Needed: one long side of a control cabinet under a robot arm. The arm stands on its own column, so this side carries only itself, a 7 kg door and its share of the cover.

Datum: the front face and the bottom edge.
- The cabinet is 1,025 mm long and 989 mm high. From 586 mm behind the front, the top slopes down at 20° toward the front.
- The door spans 72 to 697 mm from the front and 53 to 856 mm up. Its top edge is level back from 436 mm, and falls at 20° ahead of that. It needs 3 mm of gap all round.
- The front panels begin 35 mm in from this side's outer face and are joined to it permanently.
- Operators brush past the front corner, so it needs a radius of at least 25 mm.
- Dry indoor air; 150 a year.

With no arm load to carry, 1.5 mm DC01 sheet is enough. Side and front corner are one piece, which keeps the weld off the corner that people touch.

The corner is rolled to a 32 mm outside radius. The return ends 35 mm from the side's face, so 3 mm of flat remains to meet the front panels edge to edge.

The laser cuts the sloped top and the door opening in the flat. The opening is 631 × 809 mm, the door plus 3 mm all round, with corners of 6 mm radius. Its sloped edge runs parallel to the cabinet's top, which leaves a band of even width between them. Below the opening 50 mm of sheet remains, in front 69 mm, and behind it 325 mm on the hinge side.

The sheet is welded into the cabinet first and coated afterwards, so the paint also covers the seams.

The part in FreeCAD (millimetres):

```python
"""Near cabinet side, where it stands in the machine: the front face lies at x = 10, the bottom edge at z = 190, the outer face at y = -196."""

import math
import FreeCAD as App
import Part
from FreeCAD import Vector

DECK_Z = 1180
BASE_TOP = 190
CAB_X0, CAB_X1, CAB_W, CAB_TOP, SHEET, CAB_CORNER = 10, 1035, 392, DECK_Z - 1, 1.5, 32
KNEE_X, SLOPE = 596, 20
DOOR_X0, DOOR_X1, DOOR_LOW, DOOR_TOP, DOOR_KNEE, DOOR_GAP = 82, 707, 243, 1046, 446, 3


def tan(degrees):
    return math.tan(math.radians(degrees))


def console_z(x):
    return CAB_TOP - max(0, KNEE_X - x) * tan(SLOPE)


NICHE_Y = CAB_W / 2 - CAB_CORNER - 3


def cabinet_side_sheet():
    """The section of the bent sheet, at the bottom edge."""
    y0 = -CAB_W / 2
    cx, cy = CAB_X0 + CAB_CORNER, y0 + CAB_CORNER
    inside = CAB_CORNER - SHEET

    def bend(radius):
        d = radius * math.sqrt(0.5)
        return Part.Arc(Vector(cx - radius, cy, BASE_TOP), Vector(cx - d, cy - d, BASE_TOP), Vector(cx, cy - radius, BASE_TOP)).toShape()

    def line(a, b):
        return Part.LineSegment(Vector(*a, BASE_TOP), Vector(*b, BASE_TOP)).toShape()

    return Part.Face(Part.Wire([
        line((CAB_X0, -NICHE_Y), (CAB_X0, cy)),
        bend(CAB_CORNER),
        line((cx, y0), (CAB_X1, y0)),
        line((CAB_X1, y0), (CAB_X1, y0 + SHEET)),
        line((CAB_X1, y0 + SHEET), (cx, y0 + SHEET)),
        bend(inside),
        line((CAB_X0 + SHEET, cy), (CAB_X0 + SHEET, -NICHE_Y)),
        line((CAB_X0 + SHEET, -NICHE_Y), (CAB_X0, -NICHE_Y)),
    ]))


def prism(points):
    """A block with the outline points (x, z), from the middle of the cabinet out through its near side."""
    corners = [Vector(x, 0, z) for x, z in points]
    return Part.Face(Part.makePolygon(corners + corners[:1])).extrude(Vector(0, -CAB_W, 0))


def door_opening(grow=0):
    knee = DOOR_KNEE - grow * tan(SLOPE / 2)
    block = prism([(DOOR_X0 - grow, DOOR_LOW - grow), (DOOR_X1 + grow, DOOR_LOW - grow), (DOOR_X1 + grow, DOOR_TOP + grow), (knee, DOOR_TOP + grow),
                   (DOOR_X0 - grow, DOOR_TOP + grow - (knee - DOOR_X0 + grow) * tan(SLOPE))])
    corners = [e for e in block.Edges if e.BoundBox.YLength > CAB_W / 2]
    return block.makeFillet(max(3, 3 + grow), corners)


panel = cabinet_side_sheet().extrude(Vector(0, 0, CAB_TOP - BASE_TOP))
panel = panel.cut(prism([(0, console_z(0)), (KNEE_X, CAB_TOP), (0, CAB_TOP)]))
panel = panel.cut(door_opening(DOOR_GAP))

result = panel
Part.show(result)
```
